- Idle wheel that carries a toy tank on the lower run of its track.
- Depths are measured inward from the wheel's outer face, mm.
- Axle: 2 mm steel rod ending at depth 1.5, its last 8 knurled to 2.1. The wheel must stay on without glue, and is pushed on by hand.
- Sleeve: loose on the axle, 5 across, its outer end at depth 15.75. It runs against the wheel.
- Track: soft, smooth inside, without guides, from depth 0.5 to 21.5. The wheel must keep it centred.
- The track's length calls for a radius of 15 at its middle, depth 11.
- Hull side: at depth 22.5.
- Load: 0.7 N of weight, plus track tension of 1.6 N.
- Should look like a spoked vehicle wheel.
- 80,000 a year.

At 80,000 a year, injection moulding in PP pays, and the spoked look then costs nothing extra.

The track has no guides, so the tyre is crowned like a flat-belt pulley: radius 15 at depth 11, falling by 0.4 toward both edges. The mould can part at that crown, so the tyre needs no slides.

The tyre is 15.4 wide, from depth 0.6 to 16, and a thin shell, 1.2 thick at its open edge and 1.7 under the crown. A 1.8 face with five windows joins it to the hub, with a rib about 0.8 thick behind each spoke. The thin walls keep cooling short.

The hub is 4.2 across and ends at 15.75, where the sleeve runs. Its bore is blind, so the axle's end stays hidden and stops at 1.5. The inner 7 mm is opened to 2.35 to guide the rod. Past a short taper, the last 6.75 is 1.95 and grips the 2.1 knurl.

The part in CadQuery (millimetres):

```python
"""Road wheel."""

import math

import cadquery as cq

PLY = 2
AXLE_LENGTH = 117
SPACER_LENGTH = 6
END_FLOAT = 0.75  # a side, with the wheels pressed home; sheet, spacer, slot and axle scatter by 0.55 in all
HULL_INSIDE = 71
HULL_FACE = HULL_INSIDE / 2 + PLY
WHEEL_FACE = 60
ROAD_WHEEL = dict(r=15, width=16, ring=(11.8, 10.6), dish=8.2, window=(7.8, 5.2), groove=(4.4, 2.4))
SPOKES, WINDOW_ANGLE, BLOCKS, BLOCK_GAP, BLOCK_LENGTH, BLOCK_DEPTH = 5, 36, 16, 1.6, 4.4, 0.7
RELIEF, WHEEL_WEB, TYRE_WALL, SHOULDER, CROWN = 0.6, 1.8, 1.5, 1.4, 0.4
HUB_D, PRESS_BORE, HUB_MOUTH, HUB_MOUTH_DEPTH, RIB, RIB_DEPTH = 4.2, 1.95, 2.35, 7, 0.8, 7
HUB_LENGTH = WHEEL_FACE - HULL_FACE - END_FLOAT - SPACER_LENGTH
TRACK_WIDTH = 21
TRACK_GAP = 1
TRACK_X = HULL_FACE + TRACK_GAP + TRACK_WIDTH / 2
CROWN_AT = WHEEL_FACE - TRACK_X


def tyre_section(size, sunk):
    """Half section of the tyre, its shoulder sunk by the depth of the tread. The crown keeps the track in its middle."""
    r, width, ring = size["r"], size["width"], size["ring"][0]
    inner = r - CROWN - TYRE_WALL
    outline = (
        cq.Workplane("XY")
        .moveTo(ring, -RELIEF - sunk)
        .lineTo(r - CROWN - SHOULDER, -RELIEF - sunk)
        .tangentArcPoint((r - CROWN - sunk, -RELIEF - SHOULDER), relative=False)
        .lineTo(r - sunk, -CROWN_AT)
        .lineTo(r - CROWN - sunk, -width)
        .lineTo(inner + 0.3, -width)
        .lineTo(inner, -WHEEL_WEB - 0.3)
        .lineTo(ring, -WHEEL_WEB)
        .close()
    )
    return (
        cq.Sketch()
        .face(outline.val())
        .vertices(cq.selectors.NearestToPointSelector((inner, -WHEEL_WEB, 0)))
        .fillet(0.8)
    )


def revolved(section):
    return cq.Workplane("XZ").placeSketch(section).revolve(360, (0, 0, 0), (0, 1, 0))


size = ROAD_WHEEL

r, (ring_out, ring_in), (groove_out, groove_in) = size["r"], size["ring"], size["groove"]
window_out, window_in = size["window"]
bore_floor = AXLE_LENGTH / 2 - WHEEL_FACE

# face and hub
section = (
    cq.Sketch()
    .polygon([
        (0, 0), (0, bore_floor), (PRESS_BORE / 2, bore_floor), (PRESS_BORE / 2, HUB_MOUTH_DEPTH - HUB_LENGTH + 0.5),
        (HUB_MOUTH / 2 - 0.1, HUB_MOUTH_DEPTH - HUB_LENGTH), (HUB_MOUTH / 2, 0.3 - HUB_LENGTH), (HUB_MOUTH / 2 + 0.3, -HUB_LENGTH),
        (HUB_D / 2 - 0.15, -HUB_LENGTH), (HUB_D / 2, -WHEEL_WEB),
        (ring_out, -WHEEL_WEB), (ring_out, -RELIEF), (ring_out - 0.15, 0), (ring_in + 0.15, 0), (ring_in, -RELIEF),
        (size["dish"] + 0.15, -RELIEF), (size["dish"], 0), (groove_out + 0.15, 0), (groove_out, -RELIEF),
        (groove_in + 0.15, -RELIEF), (groove_in, 0), (0, 0),
    ])
    .vertices(cq.selectors.BoxSelector((HUB_D / 2 - 0.05, -WHEEL_WEB - 0.05, -1), (ring_in + 0.05, -RELIEF + 0.05, 1)))
    .fillet(0.3)
)
part = revolved(section).union(revolved(tyre_section(size, 0)))

# the gaps between the tread blocks, and their floor
gaps = (
    cq.Workplane("XY")
    .polarArray(ring_out + 0.8, 0, 360, BLOCKS)
    .rect(r - ring_out, BLOCK_GAP, centered=(False, True))
    .extrude(-BLOCK_LENGTH, taper=3)
)
part = part.cut(gaps).union(revolved(tyre_section(size, BLOCK_DEPTH)))

half_angle = math.radians(WINDOW_ANGLE / 2)
rim_x, rim_y = window_out * math.cos(half_angle), window_out * math.sin(half_angle)
window = (
    cq.Workplane("XY")
    .moveTo(window_in, 0)
    .lineTo(rim_x, -rim_y)
    .threePointArc((window_out, 0), (rim_x, rim_y))
    .close()
    .extrude(-WHEEL_WEB)
    .edges("|Z")
    .fillet(0.3)
)
for i in range(SPOKES):
    part = part.cut(window.rotate((0, 0, 0), (0, 0, 1), i * 360 / SPOKES))

# a rib behind each spoke
rib_from, rib_to = HUB_D / 2 - 0.6, r - TYRE_WALL / 2 - BLOCK_DEPTH + 0.3
ribs = (
    cq.Workplane("XY", origin=(0, 0, RELIEF - WHEEL_WEB))
    .polarArray((rib_from + rib_to) / 2, 180 / SPOKES, 360, SPOKES)
    .rect(rib_to - rib_from, RIB + 0.1)
    .extrude(-RIB_DEPTH, taper=0.6)
)

result = part.union(ribs)
```
